We need a soft covering for the floor of a jewelry box, with the same piece used again on the ceiling of its lid: two a box, 6,000 a year.

Both surfaces are flat octagons of 227.4 x 159.4 mm, with 29.5 mm cut off each corner. The walls round them stand at 228 x 160 mm. Wall linings are fitted after this piece; their faces stand at 226 x 158 mm and their edges butt against it, so no bare floor may show between. From the bare floor to the top of the body is 56 mm, of which the user needs at least 45 mm.

Up to 2 kg of rings, chains and watches lies on it and gets pushed about. In the lid it hangs upside down for the life of the box. It must not scratch soft metal or tarnish silver.

Felt, 1 mm thick, is soft enough for jewelry and takes almost nothing from the depth: 55 mm remains. It doesn't fray, so a cut edge can be left as it is, where velvet would have to be wrapped round a card. Self-adhesive backing holds the piece to the ceiling as well as the floor. Sulphur tarnishes silver, and wool gives it off, so the felt must be polyester, and both felt and adhesive free of sulphur. The adhesive must be acid-free too.

I make the pad the same octagon as the surface it covers, 227.4 x 159.4 mm. It then has 0.3 mm of room to the walls all round, so it drops in without buckling, and its edge still runs 0.7 mm under the wall linings. No bare board shows even if it is stuck down slightly to one side.

The corners have 2 mm radii. A steel-rule die cuts the outline in one stroke, and one die serves floor and lid.

CAD program (FreeCAD, mm):

```python
"""Pad."""

import FreeCAD as App
import Part
from FreeCAD import Vector
from math import radians, tan

LENGTH = 260
WIDTH = 192
CORNER = 39                 # cut off each corner at 45 degrees
MITRE = 22.5
INSIDE_R = 2                # radius of the pad's corners
WALL = 12
WALL_INSET = 4              # from the box's outer faces to the walls' outer faces
FIT = 0.3                   # room a side between the pad and the walls
FELT = 1
LONG_FACE = LENGTH - 2 * CORNER
END_FACE = WIDTH - 2 * CORNER
INSIDE = WALL_INSET + WALL


def face_length(face, inset):
    return face - 2 * inset * tan(radians(MITRE))


def outline(inset):
    """Corners of the plan at an inset, anticlockwise from the front face's right end."""
    x, y = LENGTH / 2 - inset, WIDTH / 2 - inset
    a, b = face_length(LONG_FACE, inset) / 2, face_length(END_FACE, inset) / 2
    return [(a, -y), (x, -b), (x, b), (a, y), (-a, y), (-x, b), (-x, -b), (-a, -y)]


inset = INSIDE + FIT

corners = [Vector(x, y, 0) for x, y in outline(inset)]
plan = Part.Face(Part.makePolygon(corners + corners[:1]))
sheet = plan.extrude(Vector(0, 0, FELT))
upright = [e for e in sheet.Edges if abs(e.tangentAt(e.FirstParameter).z) > 0.99]
sheet = sheet.makeFillet(INSIDE_R, upright)

result = sheet
Part.show(result)
```
